This blade turns anticlockwise, seen from above, on two of a toy quadcopter's four rotors, two to a rotor, which makes 2,000,000 a year. It hinges on an upright 2.4 mm pin 6.3 mm from the rotor axis, in a gap 1.8 mm high, must swing at least 90° either way to fold, and has a free circle of 60 mm radius round the axis. At 8,300 rpm it must lift 0.175 N and take its own centrifugal pull; it will strike furniture, grass and fingers.

Polypropylene bends where a stiffer plastic would chip, which matters more here than the last bit of efficiency.

The blade is 47.5 mm long from its pin, so its tip runs at 53.8 mm radius, inside the free circle. A large disc needs less power for the same lift. The chord is widest, 14.4 mm (13.7 mm seen from above), at 13.5 mm from the pin and narrows to under 8 mm at the tip. The blade angle falls from 18° there to 11° at the tip, because the outer part moves faster. Towards the root it flattens to meet the eye.

The eye is 1.6 mm thick with a 2.6 mm bore, free on the pin, so spin alone straightens the blade. It weighs about 0.42 g with its centre 27 mm from the axis: 0.00042 x 0.027 x 869² = 8.6 N. The eye's two sides, 5.1 mm² together, carry that at 1.7 MPa.

Edges are 0.55 mm thick and the tip corners are rounded, which is kinder to fingers and fills well.

The part in CadQuery (millimetres):

```python
"""Blade A."""

import math
import cadquery as cq

DRAFT = 1
PIN_D = 2.4
BLADE_L, BLADE_EYE_R, BLADE_ROOT_T = 47.5, 2.9, 1.6
BLADE = [(2.4, 2.0, 2.0, 4, 1.2), (6, 4.4, 5, 12, 1.2), (9.5, 5.2, 7.4, 16, 1.15), (13.5, 5.3, 8.4, 18, 1.1), (19, 5.1, 7.9, 17, 1.05),
         (26, 4.8, 6.9, 15.5, 1), (33, 4.5, 5.9, 14, 0.95), (40.5, 4.2, 4.8, 12.5, 0.9), (48, 3.9, 3.8, 11, 0.85)]  # radius from the pin, leading and trailing width, pitch, thickness
BLADE_EDGE, BLADE_CAMBER = 0.55, 0.04


def camber_line(station, rise=0):
    """Trailing edge, middle and leading edge of a blade section's mean line, the middle raised by rise."""
    x, lead, trail, pitch, _ = station
    chord, slope = lead + trail, math.tan(math.radians(pitch))
    point = lambda y: cq.Vector(x, y, y * slope + BLADE_CAMBER * 4 * ((y + trail) * (lead - y) - trail * lead) / chord)
    return point(-trail), point((lead - trail) / 2) + cq.Vector(0, 0, rise), point(lead)


def blade_section(station):
    land, swell = cq.Vector(0, 0, BLADE_EDGE / 2), (station[4] - BLADE_EDGE) / 2
    back, face = [p + land for p in camber_line(station, swell)], [p - land for p in camber_line(station, -swell)]
    return cq.Wire.assembleEdges([
        cq.Edge.makeSpline(back),
        cq.Edge.makeLine(back[2], face[2]),
        cq.Edge.makeSpline(face[::-1]),
        cq.Edge.makeLine(face[0], back[0]),
    ])


def make_blade_a():
    """Turns anticlockwise, seen from above; it lies along x from its pin."""
    blade = cq.Workplane(obj=cq.Solid.makeLoft([blade_section(station) for station in BLADE]))

    _, lead, trail, *_ = BLADE[-1]
    tip = (
        cq.Sketch()
        .polygon([(0, -trail - 20), (BLADE_L, -trail + 0.2), (BLADE_L, lead - 0.3), (0, lead + 20), (0, -trail - 20)])
        .vertices(">X")
        .fillet(2)
    )
    envelope = cq.Workplane("XY").workplane(offset=-4).placeSketch(tip).extrude(7, taper=DRAFT)

    # the root narrows from the eye to a smaller round, with tangent sides
    root_x, root_r = 6.2, 1.9
    s = (BLADE_EYE_R - root_r) / root_x
    c = math.sqrt(1 - s**2)
    root = (
        cq.Workplane("XY")
        .moveTo(BLADE_EYE_R * s, BLADE_EYE_R * c)
        .threePointArc((-BLADE_EYE_R, 0), (BLADE_EYE_R * s, -BLADE_EYE_R * c))
        .lineTo(root_x + root_r * s, -root_r * c)
        .threePointArc((root_x + root_r, 0), (root_x + root_r * s, root_r * c))
        .close()
        .moveTo(0, 0)
        .circle(PIN_D / 2 + 0.1)
        .extrude(BLADE_ROOT_T / 2, both=True)
    )
    return blade.intersect(envelope).union(root)


result = make_blade_a()
```
